This is the driven end of a tubular axle on a tracked robot. It carries the axle in a rod end and passes torque between two hubs.

Distances are from the aluminium tube's end face, outward.

- Tube: 74.9 mm outside, bored 72.5 mm for 37 mm inward. The joint is permanent.
- From 24 mm on, everything passes a 32 mm bore.
- Disc hub at 34 to 63 mm and sprocket hub at 64 to 89 mm: both 22 mm bore, sharing one 6 × 6 × 50 mm parallel key.
- A 2 mm collar bears at 89 mm on a land 21 mm across; its mouth is 17.2 mm wide.
- Rod-end ball from 91 to 110 mm, bore 14 mm, clamped by an M6 screw and washer.
- Torque 67 N m at the peak, hub to hub. Bending at the tube joint is up to 180 N m, reversing every turn.
- Outdoor use; 50 a year.

The bending reverses with every turn, and the load behind it rests on a 14 mm journal, so the part is quenched and tempered 42CrMo4. It is turned, and the keyway is milled.

A 72.59 mm plug, 36 mm long, presses into the tube with 0.09 mm of interference and retaining compound. The bending shears that joint by 180,000 / (π × 36.25² × 36) = 1.2 MPa, taken as even along the plug; its tip sees more.

Outside the tube a hollow cone narrows to 28 mm at 23 mm, just before the 32 mm bore begins, and to 22 mm at 31 mm. The plug's wall is about 1 mm, and a 10 mm bore lightens the shaft up to 10 mm short of the shoulder.

The shoulder at 89 mm has a 1.5 mm root radius, which the collar's mouth clears. Shoulder and keyway reach an estimated 210 MPa with their notches, and the steel endures 340. The journal stops at 109.5 mm, half a millimetre short, so that the M6 screw clamps the ball.

The part in build123d (millimetres):

```python
"""Drive stub. Its axis is z, outward is up, and the tube's end face lies on z = 220. At the peak torque, shoulder and keyway see about 210 MPa with their notches; the steel endures 340."""

import math
from build123d import *

UP, DOWN = (Align.CENTER, Align.CENTER, Align.MIN), (Align.CENTER, Align.CENTER, Align.MAX)
LEAD_IN = 0.5
PITCH = {3: 0.5, 4: 0.7, 5: 0.8, 6: 1.0, 14: 2.0}
SEAL_Y = 145
PULLEY_L = 114
AXLE_Y = 220
AXLE_SEAT = (72.5, 36, 0.09)
STUB_RIM = (74.5, 2)
STUB_CONE = (28, 21)
STUB_TAPER = 8
STUB_BLEND = 6
DRIVE_STUB_D = 22
STUB_HOLLOW, STUB_HOLLOW_R, STUB_THROAT, STUB_BORE, STUB_SOLID, DRILL_POINT = 70.5, 2, 20, 10, 10, 118  # the bore ends STUB_SOLID before the shoulder
JOURNAL_D = 14
SHAFT_PLAY = 0.02
JOURNAL_SHORT = 0.5
JOURNAL_THREAD = 16
DRIVE_ROOT_R = 1.5
DISC_Y = SEAL_Y + PULLEY_L
IDLER_HUB_L = 9
COLLAR_T = 2
KEY_W = 6
KEY_L = 50
KEY_SUNK = 3.5
KEY_Y = 282
BALL_W = 19
CHAIN_Y = 304
SPROCKET_OUT = 5
DRIVE_SHOULDER_Y, IDLE_SHOULDER_Y = CHAIN_Y + SPROCKET_OUT, DISC_Y + IDLER_HUB_L
DRIVE_EYE_Y, IDLE_EYE_Y = (y + COLLAR_T + BALL_W / 2 for y in (DRIVE_SHOULDER_Y, IDLE_SHOULDER_Y))


def tapped_hole(d, depth):
    """A blind thread, drilled three pitches deeper."""
    core, deep = d - PITCH[d], depth + 3 * PITCH[d]
    Cylinder(d / 2, depth, align=DOWN, mode=Mode.SUBTRACT)
    Cylinder(core / 2, deep, align=DOWN, mode=Mode.SUBTRACT)


def plug_corners(seat, at):
    """Corners of what is pressed into a tube that ends at that height."""
    r = (seat[0] + seat[2]) / 2
    return [(r - LEAD_IN, at - seat[1]), (r, at - seat[1] + 3 * LEAD_IN), (r, at)]


def step_down(d, shoulder, to, *radius):
    return [(d / 2, shoulder - LEAD_IN), (d / 2 - LEAD_IN, shoulder), (to / 2, shoulder, *radius)]


def journal(d, shoulder, radius, eye_y):
    """Corners from a diameter d down to the journal that the rod end's ball is clamped on."""
    r, end = (JOURNAL_D - SHAFT_PLAY) / 2, eye_y + BALL_W / 2 - JOURNAL_SHORT
    return [*step_down(d, shoulder, 2 * r, radius), (r, end - LEAD_IN), (r - LEAD_IN, end)]


def neck(d):
    return [(STUB_CONE[0] / 2, NECK_Y, STUB_BLEND), (d / 2, NECK_Y + STUB_TAPER, STUB_BLEND)]


RIM_Y = AXLE_Y + STUB_RIM[1]
NECK_Y = RIM_Y + STUB_CONE[1]
DRIVE_END = [*neck(DRIVE_STUB_D), *journal(DRIVE_STUB_D, DRIVE_SHOULDER_Y, DRIVE_ROOT_R, DRIVE_EYE_Y)]


def stub_plug(seat):
    return [*plug_corners(seat, AXLE_Y), (STUB_RIM[0] / 2, AXLE_Y), (STUB_RIM[0] / 2, RIM_Y)]


def stub_cup(seat):
    return [(STUB_HOLLOW / 2, AXLE_Y - seat[1]), (STUB_HOLLOW / 2, RIM_Y, STUB_HOLLOW_R), (STUB_THROAT / 2, NECK_Y)]


def stub(seat, corners, shoulder):
    """A hollow cone of steel, quenched and tempered as sold, that leads the tube's bending into the shaft."""
    start, end, point = AXLE_Y - seat[1], corners[-1][1], NECK_Y + STUB_THROAT / 2 / math.tan(math.radians(DRILL_POINT / 2))
    outline = [(0, point), *reversed(stub_cup(seat)), *stub_plug(seat), *corners, (0, end)]
    with BuildPart() as part:
        with BuildSketch(Plane.XZ) as section:
            Polygon(*(corner[:2] for corner in outline), align=None)
            for r, z, radius in (corner for corner in outline if len(corner) == 3):
                fillet(section.vertices().sort_by_distance((r, z, 0))[0], radius)
        revolve(axis=Axis.Z)
        with Locations((0, 0, start)):
            Cylinder(STUB_BORE / 2, shoulder - STUB_SOLID - start, align=UP, mode=Mode.SUBTRACT)
        with Locations((0, 0, end)):
            tapped_hole(6, JOURNAL_THREAD)
    return part.part


with BuildPart() as part:
    add(stub(AXLE_SEAT, DRIVE_END, DRIVE_SHOULDER_Y))
    with BuildSketch(Plane((DRIVE_STUB_D / 2 - KEY_SUNK, 0, KEY_Y), (0, 0, 1), (1, 0, 0))):  # keyway
        SlotOverall(KEY_L, KEY_W)
    extrude(amount=KEY_W, mode=Mode.SUBTRACT)

result = part.part
```
